Trainees see and grip this outer face and scalp of an adult airway mannequin, 2,000 a year. It is drawn over a rigid skull 157 mm wide and about 194 mm high, and must follow a jaw that opens 45 mm. Positions are from the centre of its neck end, toward the crown and up to the face. The neck laps a fastening tape 131.5 mm across and 10 mm wide, to which it is sewn, inside a 137 mm opening. The mouth joins a lining with a 57 × 18.6 mm opening at 154 mm, whose wall lies 106 to 107.6 mm up at the middle and curves down by about 10 mm to the opening's corners. Two 16 mm barbed nasal tubes end 93 mm up, at 192.5 mm, 9.5 mm each side of the middle. Water and soap run through it.

The skin has to pass over a skull with a girth of about 550 mm through a neck of about 410 mm inside, so it stretches by a third. Very soft silicone does that, and stands washing. The tape does not stretch, so it is sewn on only once the skin is over the skull. The same softness lets the piece peel off a one-piece core through the neck.

The basic wall is 2 mm. Nose, ears, brows, lips and hair are added outside, while the inside follows only the broad forms, so the core stays smooth. The closed eyes and the folds beside the mouth are cut in instead, and are the thinnest places: 1 mm is left in the folds, and 0.8 mm at the eyes' outer corners. A pull that stretches the 2 mm wall by a third stretches these by up to about 115%, since rubber gives more than in proportion to the pull; such silicone bears several hundred.

The lips continue inward as a sleeve with a flange 1.6 mm thick, bonded all round behind the lining's wall. The lower lip therefore moves with the jaw. Each nostril ends in a thick sleeve with a 15.4 mm seat, 0.6 mm tight on its tube, and a groove for the barb. At the neck the wall thins to 1.7 mm over the tape, and the outside is 135 mm across, which passes the opening. The mould parts on the face's middle line, and a slide forms mouth and nostrils.

The model, in build123d:

```python
"""Head skin. It is bonded to the airway's lining at the lips; the two are washed by flushing, and renewed together. Its neck opens from outside.

The centre of the neck end is at (0, 384, 121); y runs from the crown toward the neck, and z up to the face."""

import functools
import math
from bisect import bisect
from itertools import accumulate
from build123d import *

SIDES = (-1, 1)
AXIS_Z = 121  # middle of the neck and of the opening round it
BLOCK_CREASE = 7
BLOCK_HEEL = 22
SKIN_WALL, SKIN_END_Y = 2, 384
HEAD_ROWS = [
    (63, 3, 111, 115, 119, 2.0, 2.0),
    (64, 14, 97, 115, 132, 2.0, 2.0),
    (68, 31, 76, 114, 151, 2.1, 2.1),
    (76, 47, 57, 112, 166, 2.2, 2.2),
    (89, 61, 41, 110, 178, 2.3, 2.2),
    (111, 74, 26, 108, 191, 2.4, 2.2),
    (134, 80, 19, 108, 201, 2.4, 2.2),
    (147, 81, 17, 110, 204, 2.4, 2.2),
    (161, 81, 17, 113, 208, 2.35, 2.2),
    (180, 80, 18, 119, 218, 2.2, 2.2),
    (200, 77, 20, 126, 228, 2.0, 2.2),
    (218, 75, 24, 130, 232, 1.95, 2.2),
    (238, 72, 31, 133, 233, 1.95, 2.2),
    (251, 69, 38, 134, 233.5, 1.9, 2.15),
    (264, 66, 50, 134, 236, 1.82, 2.1),
    (277, 63, 62, 133, 232, 1.75, 2.1),
    (285, 62, 63, 131, 220, 1.78, 2.1),
    (294, 61, 61, 129, 207, 1.9, 2.1),
    (310, 62, 57, 127, 200, 2.0, 2.1),
    (332, 63, 54, 124, 198, 2.0, 2.05),
    (356, 66, 53.5, 122, 191, 2.0, 2.0),
    (372, 67.5, 53.5, AXIS_Z, 188.5, 2.0, 2.0),
    (SKIN_END_Y, 67.5, 53.5, AXIS_Z, 188.5, 2.0, 2.0),
]
NOSE = [(138, 0, 9), (148, 1.5, 8), (158, 7, 8.5), (168, 14.5, 10), (177, 21, 11.5), (184, 22.5, 12.5), (190, 18, 12.5), (196, 8, 11), (202, 0, 9)]
FACE_FORMS = [
    (-4.5, 9, [(19, 152), (32, 149), (47, 152)]),  # eye socket
    (3.0, 17, [(42, 183), (50, 180)]),  # cheekbone
    (-1.5, 9, [(24, 282), (0, 288)]),  # hollow under the chin
]
FACE_LINES = [
    (4.5, 8, [(28, 155), (37, 156)]),  # eyelid
    (-1.8, 1.7, [(19, 157), (26, 160), (37, 161), (48, 159)]),  # closed eye
    (1.4, 3.2, [(13, 137), (26, 135), (42, 137), (56, 144)]),  # brow
    (6.5, 6.5, [(13, 186), (15, 192)]),  # wing of the nose
    (-1.0, 4, [(23, 194), (32, 213), (37, 231)]),  # fold beside the mouth
    (4.5, 5.5, [(0, 218.5), (7, 217.5), (16, 220), (23, 224)]),  # upper lip
    (3.5, 5, [(0, 241), (12, 240), (22, 237)]),  # lower lip
    (-0.8, 2.5, [(0, 204), (0, 212)]),  # philtrum
    (1.5, 9, [(0, 266), (9, 266)]),  # chin
    (2.5, 9, [(0, 318), (0, 330)]),  # Adam's apple
]
SIDE_LINES = [
    (2.0, 13, [(240, 160), (257, 174), (267, 196)]),  # jaw line
    (1.2, 14, [(255, 120), (300, 146), (335, 168)]),  # neck muscle
]
HAIR_T, LOCK_H, LOCK_W, LOCK_L, LOCKS = 0.8, 1.7, 5.2, 26, 105
FRINGE = (2, 8, 6)  # the hair rises in a roll round brow and temples: its height, its distance from the hairline, and its half width
HAIRLINE = [(90, 200), (88, 168), (90, 143), (100, 141), (118, 151), (150, 158), (176, 159), (176, 150), (160, 140), (158, 118), (172, 101), (200, 98), (232, 84), (250, 55), (254, 0)]
EAR = [(231, 157, 5, 0), (237, 148, 7, 1.5), (232, 133, 9, 3), (214, 116, 12, 4.5), (191, 107, 14, 5), (172, 112, 14, 4), (166, 126, 12, 3.5), (174, 142, 8, 0.5), (190, 147, 4, 0), (205, 145, 3, 2), (218, 151, 3, 0)]
EAR_HOLLOW = (202, 133)
EAR_RINGS = [(0.84, 0, -2, 0), (0.92, 0.3, 0, 0), (1.02, 0.75, 0.5, 0), (0.93, 1, 1.5, 0), (0.81, 0.9, 1.2, 0), (0.74, 0.55, 0.7, 0), (0.63, 0.45, 0.6, 0.9), (0.5, 0.38, 0.6, 1.1), (0.4, 0.2, 0.6, 0.2), (0.2, 0, 1, 0)]
MOUTH = [(0, 222.5), (13, 223.5), (23, 227.5), (26.5, 231), (23, 234.5), (13, 236.5), (0, 237)]
NOSTRIL_X, NOSTRIL_Y, NOSTRIL_W, NOSTRIL_L, NOSTRIL_Z = 9, 192, 11, 12, 214
LAP_R = 65.8
TAPE_W = 10
AIRWAY_Y = 230
AIRWAY_Z = 119
MOUTH_ROW, ROOF_Y, FLOOR_Y = (0, 42, 3, 68, 108, 2.1, 2.4), -20.5, 31
PALATE_PLAY = 0.1
LIP_FLANGE = 3
LIP_FLANGE_T = 1.5
CHEEK_LEVEL = [(0, 0), (110, 0)]
GRIP = 0.6
DUCT_D = 16
DUCT_X = 9.5
DUCT_Y = 191.5
DUCT_SEAT = 6
SLEEVE_D = 21
DUCT_BARB = [(0, -3.5), (0.8, -3.5), (0.8, -2.5), (0, 0)]  # height over the duct, and z from its end


def eased(rows, at, places):
    """The row at a place between the given ones, on curves that pass through them and never overshoot."""
    k = min(max(bisect(places, at) - 1, 0), len(rows) - 2)

    def rate(i):
        return [(b - a) / (places[i + 1] - places[i]) for a, b in zip(rows[i], rows[i + 1])]

    def slope(i):
        if i in (0, len(rows) - 1):
            return rate(min(i, len(rows) - 2))
        return [2 * p * q / (p + q) if p * q > 0 else 0 for p, q in zip(rate(i - 1), rate(i))]

    h = places[k + 1] - places[k]
    t = (at - places[k]) / h
    return [(1 + 2 * t) * (1 - t) ** 2 * a + t * (1 - t) ** 2 * h * p + t * t * (3 - 2 * t) * b + t * t * (t - 1) * h * q for a, b, p, q in zip(rows[k], rows[k + 1], slope(k), slope(k + 1))]


def spaced(rows, step):
    """Rows at steps along the surface; the step is a length, or a function of y."""
    places = [0, *accumulate(math.hypot(b[0] - a[0], max(abs(b[i] - a[i]) for i in (1, 2, 4))) for a, b in zip(rows, rows[1:]))]
    marks = [0]
    while marks[-1] < places[-1]:
        marks.append(marks[-1] + (step(eased(rows, marks[-1], places)[0]) if callable(step) else step))
    return [eased(rows, m * places[-1] / marks[-1], places) for m in marks]


def half_section(row, count, crowd=0.0, lean=0.0):
    """Points of one row from front to back on the +x side; crowd draws them toward the front, lean is draft from the middle plane."""
    y, half, back, mid, front, full_front, full_back, *flat = row
    fine = []
    for k in range(241):
        c, s = math.cos(k * math.pi / 240), abs(math.sin(k * math.pi / 240))
        high, power = (front - mid, full_front) if c > 0 else (back - mid, full_back)
        r = (abs(c) ** power + s**power) ** (-1 / power)
        x, z = half * r * s, high * r * abs(c)
        if flat:
            crease = BLOCK_CREASE + (BLOCK_HEEL - BLOCK_CREASE) * ramp(-c, 0, 0.5)
            x -= max(x - flat[0], 0) + max(crease - abs(x - flat[0]), 0) ** 2 / (4 * crease)
        fine.append((x, mid + z * (1 - lean * x / abs(high))))
    run = [0, *accumulate(math.dist(a, b) for a, b in zip(fine, fine[1:]))]
    points = []
    for k in range(count + 1):
        s = run[-1] * (k / count - crowd * math.sin(math.pi * k / count) / math.pi)
        i = min(bisect(run, s) - 1, 239)
        t = (s - run[i]) / (run[i + 1] - run[i])
        points.append(Vector(fine[i][0] + t * (fine[i + 1][0] - fine[i][0]), y, fine[i][1] + t * (fine[i + 1][1] - fine[i][1])))
    return points


def other_side(p):
    return Vector(-p.X, p.Y, p.Z)


def pushed(net, by):
    """The net moved along its outward normals by a length, or by a function of point and normal. The end rows stay flat."""
    out = []
    for i, row in enumerate(net):
        before, after = net[max(i - 1, 0)], net[min(i + 1, len(net) - 1)]
        wide = [other_side(row[1]), *row, other_side(row[-2])]
        normals = [(wide[j + 2] - wide[j]).cross(after[j] - before[j]).normalized() for j in range(len(row))]
        out.append([p + n * (by(p, n) if callable(by) else by) for p, n in zip(row, normals)])
    for i in (0, -1):
        shift = sum(q.Y - p.Y for p, q in zip(net[i], out[i])) / len(net[i])
        lean = (net[i][0].Y - net[i][-1].Y) / (net[i][0].Z - net[i][-1].Z)
        out[i] = [Vector(q.X, p.Y + shift + lean * (q.Z - p.Z), q.Z) for p, q in zip(net[i], out[i])]
    return out


def loop(points):
    return Wire([Edge.make_spline(points, periodic=True, parameters=list(range(len(points) + 1)))])


def lofted(net):
    """The solid through a net and its mirror image, with flat ends."""
    sections = [Edge.make_spline(row, tangents=[(row[1].X, 0, 0), (-row[-2].X, 0, 0)], parameters=list(range(len(row))), scale=False) for row in net]
    side = Shell.make_loft([Wire([section]) for section in sections]).face()
    rims = [edge for edge in side.edges() if abs((edge @ 0.5).X) > 0.1]
    return Solid(Shell([side, side.mirror(Plane.YZ), *(Face(Wire([rim, rim.mirror(Plane.YZ)])) for rim in rims)]))


def softened(rings, count):
    """So many rings at even steps, with the corners between the given ones cut off: a loft through uneven steps bulges."""
    for _ in range(2):
        rings = [rings[0], *([p + (q - p) * t for p, q in zip(a, b)] for a, b in zip(rings, rings[1:]) for t in (0.25, 0.75)), rings[-1]]
    run = [0, *accumulate(sum((q - p).length for p, q in zip(a, b)) for a, b in zip(rings, rings[1:]))]
    spots = [(bisect(run, s := run[-1] * k / count) - 1, s) for k in range(count)]
    return [*([p + (q - p) * ((s - run[i]) / (run[i + 1] - run[i])) for p, q in zip(rings[i], rings[i + 1])] for i, s in spots), rings[-1]]


def net_of(rows, step, count, **form):
    return [half_section(row, count, **form) for row in spaced(rows, step)]


def off_line(point, line):
    """Distance from a point to a chain of straight lines."""
    nearest = math.inf
    for a, b in zip(line, line[1:]):
        way = [v - u for u, v in zip(a, b)]
        t = min(max(sum((p - u) * w for p, u, w in zip(point, a, way)) / sum(w * w for w in way), 0), 1)
        nearest = min(nearest, math.dist(point, [u + t * w for u, w in zip(a, way)]))
    return nearest


def relief(point, lines):
    return sum(height * math.exp(-((off_line(point, line) / width) ** 2)) for height, width, line in lines)


def ramp(value, low, high):
    t = min(max((value - low) / (high - low), 0), 1)
    return t * t * (3 - 2 * t)


def head_row(y):
    return eased(HEAD_ROWS, y, [row[0] for row in HEAD_ROWS])


def head_side(y, z):
    """x of the bare head's side."""
    _, half, back, mid, front, full_front, full_back = head_row(y)
    share, power = ((z - mid) / (front - mid), full_front) if z > mid else ((mid - z) / (mid - back), full_back)
    return half * max(1 - share**power, 0) ** (1 / power)


def face_form(p, n):
    return relief((p.X, p.Y), FACE_FORMS) * ramp(p.Z, 150, 180)


def hair_cover(p):
    """1 on the hair, 0 on bare skin."""
    crossings = sum((a[1] > p.Z) != (b[1] > p.Z) and p.Y < a[0] + (p.Z - a[1]) * (b[0] - a[0]) / (b[1] - a[1]) for a, b in zip(HAIRLINE, HAIRLINE[1:]))
    return ramp(off_line((p.Y, p.Z), HAIRLINE) * (1 if crossings % 2 else -1), -2, 3)


@functools.cache
def hair_locks():
    """Short locks, spread like a sunflower's seeds, that sweep back from the brow."""
    locks = []
    for k in range(LOCKS):
        down = math.acos(1 - 1.75 * (k + 0.5) / LOCKS)
        y = 160 - 97 * math.cos(down)
        p = half_section(head_row(max(y, HEAD_ROWS[0][0])), 60)[round(60 * (k * 0.618 % 1))]
        n = Vector(p.X / 81, (p.Y - 160) / 97, (p.Z - 112) / 95).normalized()
        comb = Vector(0.35, 0.25 - 0.9 * ramp(p.Z, 130, 175), -1)
        way = (comb - n * comb.dot(n)).normalized().rotate(Axis((0, 0, 0), n), 50 * (k * 0.414 % 1) - 25) * (LOCK_L / 2)
        locks.append([tuple(p - way - n), tuple(p + way.cross(n) * 0.15), tuple(p + way - n)])
    return locks


def skin_relief(p, n):
    height = face_form(p, n) + relief((p.X, p.Y), FACE_LINES) * ramp(p.Z, 150, 180) + relief((p.Y, p.Z), SIDE_LINES)
    if cover := hair_cover(p):
        here = tuple(p)
        near = [math.exp(-((off_line(here, lock) / LOCK_W) ** 2) - (math.dist(here, lock[1]) / (0.6 * LOCK_L)) ** 4) for lock in hair_locks() if math.dist(here, lock[1]) < LOCK_L]
        roll_h, roll_at, roll_w = FRINGE
        roll = roll_h * math.exp(-(((off_line((p.Y, p.Z), HAIRLINE) - roll_at) / roll_w) ** 2)) * ramp(p.Z, 125, 150) * ramp(p.Y, 165, 145)
        height += cover * (HAIR_T + roll + LOCK_H * max(near, default=0) * ramp(p.Y, 63, 64))
    return height


def nose_lift(p):
    if not (NOSE[0][0] < p.Y < NOSE[-1][0] and p.Z > 180):
        return Vector()
    _, height, half = eased(NOSE, p.Y, [row[0] for row in NOSE])
    return Vector(0, 0, height * math.exp(-(abs(p.X / half) ** 2.4)))


@functools.cache
def head_outside():
    net = net_of(HEAD_ROWS, lambda y: 4.4 - 2.4 * ramp(y, 115, 135) + 1.5 * ramp(y, 240, 255) + 5 * ramp(y, 290, 320), 72, crowd=0.55)
    return lofted([[q + nose_lift(p) for p, q in zip(*rows)] for rows in zip(net, pushed(net, skin_relief))])


@functools.cache
def head_inside():
    net = pushed(net_of([*HEAD_ROWS[:-1], (SKIN_END_Y - 1, *HEAD_ROWS[-1][1:])], 5.5, 24, crowd=0.4), lambda p, n: face_form(p, n) - SKIN_WALL)
    return lofted(net)


@functools.cache
def ear():
    cy, cz = EAR_HOLLOW
    rings = [[Vector(head_side(cy, cz) - 10, cy + 0.75 * (y - cy), cz + 0.75 * (z - cz)) for y, z, *_ in EAR]]
    for size, share, lift, fold in EAR_RINGS:
        spots = [(cy + size * (y - cy), cz + size * (z - cz), share * stand + lift + fold * ridge) for y, z, stand, ridge in EAR]
        rings.append([Vector(head_side(y, z) + out, y, z) for y, z, out in spots])
    rings.append([Vector(head_side(cy, cz) + 1, cy + 0.08 * (y - cy), cz + 0.08 * (z - cz)) for y, z, *_ in EAR])
    return Solid.make_loft([loop(ring) for ring in softened(rings, 24)])


def mouth_prism(grow, low):
    """The lips' opening, widened by grow, from the height low upward."""
    middle = (MOUTH[0][1] + MOUTH[-1][1]) / 2
    side = [Vector(x * (1 + grow / MOUTH[3][0]), y + grow * (y - middle) / (MOUTH[-1][1] - middle), low) for x, y in MOUTH]
    return Solid.extrude(Face(loop([*side, *map(other_side, side[-2:0:-1])])), (0, 0, 60))


def lip_flange():
    """The lips' sleeve ends in a flange that is bonded all round behind the palate's wall, so that the lower lip goes with the jaw"""
    return mouth_prism(SKIN_WALL + LIP_FLANGE, 205) & (mouth_wall(PALATE_PLAY) - mouth_wall(-LIP_FLANGE_T)).moved(IN_HEAD)


@functools.cache
def head_room():
    """The hollow of the skin, less the sleeves that join lips and nostrils to the airway."""
    with BuildPart() as room:
        add(head_inside())
        add(rod((0, SKIN_END_Y - TAPE_W, AXIS_Z), (0, 1, 0), TAPE_W + 1, 2 * LAP_R))  # seat of the loop tape
        add(mouth_prism(SKIN_WALL, 205) - mouth_wall(-LIP_FLANGE_T / 2).moved(IN_HEAD), mode=Mode.SUBTRACT)
        add(lip_flange(), mode=Mode.SUBTRACT)
        add([rod((side * DUCT_X, DUCT_Y, NOSTRIL_Z - DUCT_SEAT), (0, 0, 1), 50, SLEEVE_D) for side in SIDES], mode=Mode.SUBTRACT)
    return room.part


def nostrils():
    with BuildPart() as holes:
        with BuildSketch(Plane.XY.offset(NOSTRIL_Z)):
            with Locations(*[(side * NOSTRIL_X, NOSTRIL_Y) for side in SIDES]):
                Ellipse(NOSTRIL_W / 2, NOSTRIL_L / 2)
        extrude(amount=50)
    return holes.solids()


def duct_seats():
    """Each has a groove for its duct's barb"""
    r, low = (DUCT_D - GRIP) / 2, -DUCT_SEAT - 1
    seat = turned([(0, low), (r, low), *((r + out, z) for out, z in DUCT_BARB), (0, 0)])
    return [seat.moved(Pos(side * DUCT_X, DUCT_Y, NOSTRIL_Z)) for side in SIDES]


@functools.cache
def head_surface():
    with BuildPart() as head:
        add(head_outside())
        add([ear(), ear().mirror(Plane.YZ)])
    return head.part


IN_HEAD = Pos(0, AIRWAY_Y, AIRWAY_Z)


def outline(corners):
    """A face from corners (u, v) or (u, v, radius)."""
    edges, ends = [], []
    for before, here, after in zip(corners[-1:] + corners[:-1], corners, corners[1:] + corners[:1]):
        p = Vector(here[:2])
        a, b = (Vector(before[:2]) - p).normalized(), (Vector(after[:2]) - p).normalized()
        radius, half = here[2] if len(here) > 2 else 0, math.acos(max(min(a.dot(b), 1), -1)) / 2
        reach = radius / math.tan(half)
        ends.append((p + a * reach, p + b * reach))
        if radius:
            edges.append(Edge.make_three_point_arc(ends[-1][0], p + (a + b).normalized() * (radius / math.sin(half) - radius), ends[-1][1]))
    edges += [Edge.make_line(a[1], b[0]) for a, b in zip(ends, ends[1:] + ends[:1]) if (a[1] - b[0]).length > 1e-6]
    face = Face(Wire(edges))
    return face if face.normal_at().Z > 0 else -face


def rod(start, way, length, d, draft=0):
    """A round bar from a point along a way; with draft it narrows toward its end."""
    plane = Plane(origin=start, z_dir=way)
    return Solid.make_cone(d / 2, d / 2 - length * math.tan(math.radians(draft)), length, plane) if draft else Solid.make_cylinder(d / 2, length, plane)


def turned(profile):
    """A body of revolution about z, from corners (r, z)."""
    with BuildPart() as solid:
        with BuildSketch(Plane.XZ):
            add(outline(profile))
        revolve(axis=Axis.Z)
    return solid.part


def slope(degrees):
    return math.tan(math.radians(degrees))


def mouth_ring(y, out, fold=CHEEK_LEVEL):
    """The outline of the lining's mouth at y, or so far outside it; the fold is level here and adds nothing."""
    _, half, back, mid, front, *full = MOUTH_ROW
    side = half_section((y, half, back, mid, front, *full), 36, crowd=0.45)
    wide = [other_side(side[1]), *side, other_side(side[-2])]
    depths = [eased(fold, p.Z, [z for z, _ in fold])[1] for p in side]
    side = [p + (after - before).cross(Vector(0, 1, 0)).normalized() * (out + depth) for before, p, after, depth in zip(wide, side, wide[2:], depths)]
    return loop([*side[::-1], *map(other_side, side[1:-1])])


def mouth_wall(out):
    return Solid.extrude(Face(mouth_ring(ROOF_Y, out)), (0, FLOOR_Y - ROOF_Y, 0))


with BuildPart() as skin:
    add(head_surface())
    add(head_room(), mode=Mode.SUBTRACT)
    add([mouth_prism(0, 205), *nostrils(), *duct_seats()], mode=Mode.SUBTRACT)

result = skin.part
```
